Behind a drone's fuselage a hollow boom carries the tail and houses the fan's pipe; this part is the left half of its skin, split on the aircraft's middle plane. It runs 671 mm between a front frame, where the half is 167 mm wide and 182 mm high in the middle, and a tail piece, where it is 119 mm wide and 115 mm high, and its widest line climbs 55 mm on the way. Tail loads bend the boom with up to 88 N m at the front, a frame half way and straight wooden strips along the seams and flats support the skin from inside, and 20 are wanted a year from a shop without laminating moulds.

A split on the middle plane gives two straight, flat seams. A split at the widest line would have to climb with it.

The half is an open tray with no undercut, so it is vacuum formed in ABS and drawn sideways off its form. The floor rises by about 3 degrees from the keel outward, and the roof falls by 23, which is draft enough. Corners are rounded, so the sheet does not thin too much there.

The wall is only 1.1 mm, because mass this far aft must be balanced by more in the nose. The strips and the frame keep the wide flats in shape. The stress from 88 N m is low, about 2 MPa by estimate, but the flats may start to wrinkle elastically near full load, and that has to be tested. The ends stop 0.08 mm short of their seams.

The model, in FreeCAD:

```python
"""Left boom half."""

import FreeCAD as App
import Part
from FreeCAD import Vector

BOOM_WALL = 1.1
SEAM = 0.08
BOOM_SEAM = 675
TAIL_SEAM = 1346
BOOM_ROWS = [(675, 167, 0, 141, 148, -59), (1027, 141, 29, 128, 125, -22), (1346, 119, 55, 112, 104, 12.5), (1541, 118, 70, 114, 100, 34)]  # y, chine x z, shoulder x, bilge x z
ROOF_Z, ROOF_FALL, ROOF_RISE, RIDGE_X = 122.5, 0.42, 0.01, 20
KEEL_Z, KEEL_RISE = -67, 0.11


def steps(a, b, pitch):
    count = max(round(abs(b - a) / pitch), 1)
    return [a + (b - a) * k / count for k in range(count + 1)]


def between(rows, y):
    """A row at y, on fair curves that pass through the given rows without overshoot and run on straight."""
    rates = [[(v - u) / (b[0] - a[0]) for u, v in zip(a, b)] for a, b in zip(rows, rows[1:])]
    slopes = [rates[0], *([2 * p * q / (p + q) if p * q > 0 else 0 for p, q in zip(a, b)] for a, b in zip(rates, rates[1:])), rates[-1]]
    if not rows[0][0] < y < rows[-1][0]:
        k = 0 if y <= rows[0][0] else -1
        return [v + s * (y - rows[k][0]) for v, s in zip(rows[k], slopes[k])][1:]
    k = max(i for i, r in enumerate(rows) if r[0] < y)
    h = rows[k + 1][0] - rows[k][0]
    t = (y - rows[k][0]) / h
    return [(1 + 2 * t) * (1 - t) ** 2 * a + t * (1 - t) ** 2 * h * p + t * t * (3 - 2 * t) * b + t * t * (t - 1) * h * q
            for a, b, p, q in zip(rows[k], rows[k + 1], slopes[k], slopes[k + 1])][1:]


def roof_z(x, y):
    return ROOF_Z - ROOF_FALL * x + ROOF_RISE * (y - BOOM_SEAM)


def boom_half_section(y):
    cx, cz, sx, bx, bz = between(BOOM_ROWS, y)
    return [(0, KEEL_Z + KEEL_RISE * (y - BOOM_SEAM), 4), (bx, bz, 7), (cx, cz, 3), (sx, roof_z(sx, y), 9), (RIDGE_X, roof_z(RIDGE_X, y), 9), (0, roof_z(RIDGE_X, y) + 1, 4)]


def inset(corners, wall, closed=True):
    """The corners moved inward by wall. The ends of an open section stay just short of its rim."""
    points, out = [Vector(c[0], c[1], 0) for c in corners], []
    for k, p in enumerate(points):
        before, after = p - points[k - 1], points[(k + 1) % len(points)] - p
        a, b = Vector(before).normalize(), Vector(after).normalize()
        turn = a.cross(b).z
        if not closed and k in (0, len(points) - 1):
            out.append((p + (b * SEAM - a * wall if k == 0 else b * wall - a * SEAM) * (1 / turn), 0))
            continue
        rounding = min(corners[k][2], 0.45 * before.Length, 0.45 * after.Length)
        out.append((p + Vector(-a.y - b.y, a.x + b.x, 0) * (wall / (1 + a.dot(b))), max(rounding - wall * turn / (1 + a.dot(b)), 0.4)))
    return out


def contour(corners, wall=0.0, closed=True):
    """The section as runs of control points: two for a flat, three for a rounded corner."""
    moved, bends = inset(corners, wall, closed), []
    for k, (p, r) in enumerate(moved):
        ends = [p + (q - p).normalize() * min(r, 0.48 * (q - p).Length) for q in (moved[k - 1][0], moved[(k + 1) % len(moved)][0])]
        bends.append([ends[0], p, ends[1]] if r else [p])
    runs = []
    for bend, following in zip(bends, bends[1:] + bends[:1] * closed):
        runs += [bend] * (len(bend) > 1) + [[bend[-1], following[0]]]
    return runs


def band(outer, inner):
    """The runs round a wall that has these two faces."""
    return [*outer, [outer[-1][-1], inner[-1][-1]], *(run[::-1] for run in inner[::-1]), [inner[0][0], outer[0][0]]]


def wire_at(y, runs):
    edges = []
    for run in runs:
        points = [Vector(p.x, y, p.y) for p in run]
        if len(points) == 2:
            edges.append(Part.makeLine(*points))
        else:
            curve = Part.BezierCurve()
            curve.setPoles(points)
            edges.append(curve.toShape())
    return Part.Wire(edges)


def skin(section, start, end, wall, pitch=25):
    """An open shell through the sections from start to end."""
    wires = [wire_at(y, band(contour(section(y), 0, False), contour(section(y), wall, False))) for y in steps(start + SEAM, end - SEAM, pitch)]
    return Part.makeLoft(wires, True, False, False, 8)


result = skin(boom_half_section, BOOM_SEAM, TAIL_SEAM, BOOM_WALL, 60)
Part.show(result)
```
